The lower half of a microscope eyepiece fits a tube bored 23.25 mm, to the 23.2 mm standard, and holds the larger of its two lenses. Heights run from the tube's top end. The lens is 18 mm across, with its curved side down and the seat for its rim at -8.5 mm. A spacer 18 mm in diameter stands on it and carries the second lens above.

A cap with an M22 x 0.5 internal thread, 5.5 mm deep, rests on the tube's end and must clamp the whole stack of glass and spacer. An M2 set screw through the tube presses on this part at -15 mm. Stray light must not reflect inside. The yearly need is 20,000.

Everything here is round and concentric, so it is turned from aluminium 6061 bar. Black anodising, 8 µm thick, darkens the bore and protects the outside.

The body is 23.2 mm across and reaches 20 mm into the tube, which leaves plenty of plain surface for the set screw. The lens drops in from the top into an 18.1 mm cell and rests on a 0.8 mm ledge; below it the bore is 16.5 mm for the light. The spacer follows through the same opening, so one end gives access to the whole stack.

The M22 thread stands 4.5 mm above the tube's end. Its shoulder lies 0.3 mm below that end. Without this gap the cap could meet the barrel before it pressed on the glass. A 1.1 mm relief at the shoulder lets the threading tool run out, and still leaves 1.6 mm of wall around the cell.

The part in CadQuery (millimetres):

```python
"""Eyepiece barrel. The eyepiece's heights run from its seat on the tube."""

import cadquery as cq

EDGE = 0.3  # chamfer of turned edges
NECK_W = 1.1
NECK_DEEP = 0.35
EYE_D = 23.2
EYE_L = 20
CAP_THREAD = 22
CAP_THREAD_L = 4.5
CAP_GAP = 0.3  # under the cap, so that it clamps the lenses before it meets the barrel
FIELD_LENS_D = 18
FIELD_LENS_Z = -8.5
LENS_PLAY = 0.1
LENS_LEDGE = 0.75


def spigot(d, shoulder, end, width, deep):
    """The corners of a male thread, from its relief at the shoulder to its chamfered end."""
    way = 1 if end > shoulder else -1
    neck = shoulder + way * width
    return (d / 2 - deep, shoulder), (d / 2 - deep, neck), (d / 2, neck), (d / 2, end - way * deep), (d / 2 - deep, end)


cell, clear = (FIELD_LENS_D + LENS_PLAY) / 2, FIELD_LENS_D / 2 - LENS_LEDGE
barrel = (
    cq.Workplane("XZ")
    .polyline([
        (clear, -EYE_L),
        (EYE_D / 2 - EDGE, -EYE_L),
        (EYE_D / 2, -EYE_L + EDGE),
        (EYE_D / 2, -CAP_GAP),
        *spigot(CAP_THREAD, -CAP_GAP, CAP_THREAD_L, NECK_W, NECK_DEEP),
        (cell, CAP_THREAD_L),
        (cell, FIELD_LENS_Z),
        (clear, FIELD_LENS_Z),
    ])
    .close()
    .revolve(360, (0, 0, 0), (0, 1, 0))
)

result = barrel
```
